Design the drain connection in the floor of a helicopter's spray tank. It must let the tank run completely dry.

Measure downward from the floor's underside. The floor is HDPE, 2.5 mm thick, with an 18 mm hole. A 31 mm cap screws on from below; its 24 × 2 internal thread lies between 3 and 14 mm. At 14 mm the cap presses an O-ring, 15 mm bore and 3 mm cord, against the end of your part. A strainer stands up through the part into the tank: its body is 10.5 mm across, and its 14.8 mm flange must stop against the same end, inside the O-ring.

The liquid is crop spray at no more than 0.03 bar. The cap comes off by hand for rinsing, often daily. Quantity: 300 a year, two per machine.

Anything standing above the floor would hold liquid back. A pilot 2.5 mm long, as the floor is thick, would leave nothing for the weld: the flange sinks by about 0.5 mm as its face melts, and the pilot would then stand that much above the floor and keep a puddle in the tank. The 17.9 mm pilot is therefore 1.5 mm long; welded, it ends about 0.5 mm below the floor's upper face, and the liquid runs off over it. The material is HDPE, like the floor, so that the 30 mm flange can be spin-welded to it. The flange is 2.5 mm thick and stays 0.5 mm clear of the cap's mouth.

Below it, a 21 mm relief 3 mm long lets the threading tool run out. The 24 × 2 thread follows, from 5.5 to 14 mm.

The 12 mm bore passes the strainer's body with 0.75 mm to spare all round, and its edge stops the 14.8 mm flange. The end face reaches out to 22 mm, so the O-ring, 21 mm outside, lies fully on it. The wall at the relief is 4.5 mm, ample for a hand-tightened cap. The piece is small and round, so it is turned from bar, threaded and drilled, with no mould.

The part in OpenSCAD (millimetres):

```openscad
// Outlet neck, to be spin-welded into the tank's floor. Its pilot is shorter than the floor is thick,
// so that it stays below the floor's upper face when the weld sinks it.

$fn = 96;

TANK_WALL = 2.5;
SPIGOT_PILOT_LONG = TANK_WALL - 1;  // the weld sinks it by about 0.5; the rest keeps it below the floor's upper face
SPIGOT_D = 24;
SPIGOT_HIGH = 14;
SPIGOT_BORE = 12;
SPIGOT_PILOT = 18;
SPIGOT_FLANGE = [30, 2.5];
SPIGOT_RELIEF = [21, 3];

SPIGOT_THREAD = SPIGOT_FLANGE[1] + SPIGOT_RELIEF[1];  // where it starts
SPIGOT_OUT = [
    [SPIGOT_PILOT - 0.1, -SPIGOT_PILOT_LONG],
    [SPIGOT_PILOT - 0.1, 0],
    [SPIGOT_FLANGE[0], 0],
    SPIGOT_FLANGE,
    [SPIGOT_RELIEF[0], SPIGOT_FLANGE[1]],
    [SPIGOT_RELIEF[0], SPIGOT_THREAD],
    [SPIGOT_D, SPIGOT_THREAD],
    [SPIGOT_D, SPIGOT_HIGH - 1],
    [SPIGOT_D - 2, SPIGOT_HIGH]
];
SPIGOT_IN = [
    [SPIGOT_BORE, SPIGOT_HIGH],
    [SPIGOT_BORE, -SPIGOT_PILOT_LONG]
];

// Half the section of a turned piece from its profiles of [diameter, z], up the outside and down the inside.
module lathe_section(outer, inner) {
    polygon([for (p = concat(outer, inner)) [p[0] / 2, p[1]]]);
}

rotate_extrude()
    lathe_section(SPIGOT_OUT, SPIGOT_IN);
```
